- One board of a lapped roof on a tabletop nativity stable; 1,800 a year, six in each.
- The boards run from front to back, in rows 69 mm apart down the slope. Each rests its upper edge on the frame and its lower edge on the board below, overlapping by at least 8.
- The lowest board lies flat on the frame and must seat the next one. Another closes the ridge, with its upper and lower edges exchanged. The same part serves all six places.
- Frame, from the front: a rafter 12 thick, a gap of 71, a wall 12 thick. At the eaves, post tops 12 thick lie flush against the rafter's front.
- The boards overhang the rafter by 45 to 55 in front. They pass the wall by 5 to 10 behind; a lean farther back would tip the stable.
- Joints are glued, so faces should meet flat.
- Worst load: 100 N on the front end.
- Dry indoor use; hands touch the lower edges.

A plain board laid on the one below touches along two sharp edges, which hold little glue. I give it a shallow bevel along one edge. In 6 mm plywood the lower edge rises 6 mm over the 69 mm pitch, so the bevel is 5°. At 9 mm wide it lies flat on the frame and matches the lap. Turned over, the same bevel faces up and seats the next board, so one part serves all six places.

The width is 69 + 9 = 78 mm. The length is 155 mm: 52 in front of the rafter, 95 across the frame and 8 behind the wall. With the face grain lengthwise, 100 N on the front end gives 5.2 Nm, and 5,200 / (78 x 6² / 6) is 11 MPa.

The exposed long edge is rounded 1 mm on both corners. The ridge board turns its bevelled edge down the slope, where hands would meet a square upper corner, so that corner is rounded 1 mm too. The other boards hide it in the lap or against the frame; they still overlap by 9 mm, at least 7 mm of it flat for the glue. The router cuts the bevel, the outline and one rounding from the sheet, and the board is turned over for the other two.

CAD program (CadQuery, mm):

```python
"""Roof plank."""

from math import asin, degrees, radians, tan
import cadquery as cq

PLANK_W, PLANK_T, PLANK_EDGE_R, PLANK_LAP = 78, 6, 1, 9
PLANK_L = 155  # ends 8 behind the wall, so that a lean on the roof cannot tip the stable
PLANK_PITCH = PLANK_W - PLANK_LAP
PLANK_TILT = degrees(asin(PLANK_T / PLANK_PITCH))
bevel_w = PLANK_LAP

plank = (
    cq.Workplane("XZ")
    .polyline([(0, 0), (PLANK_PITCH, 0), (PLANK_PITCH, PLANK_T), (-bevel_w, PLANK_T),
               (-bevel_w, bevel_w * tan(radians(PLANK_TILT)))])  # bevel
    .close()
    .extrude(PLANK_L / 2, both=True)
    .edges("|Y and (>X or >Z)")  # the bevelled edge's upper corner too: hands touch it on the ridge board
    .fillet(PLANK_EDGE_R)
)

result = plank
```
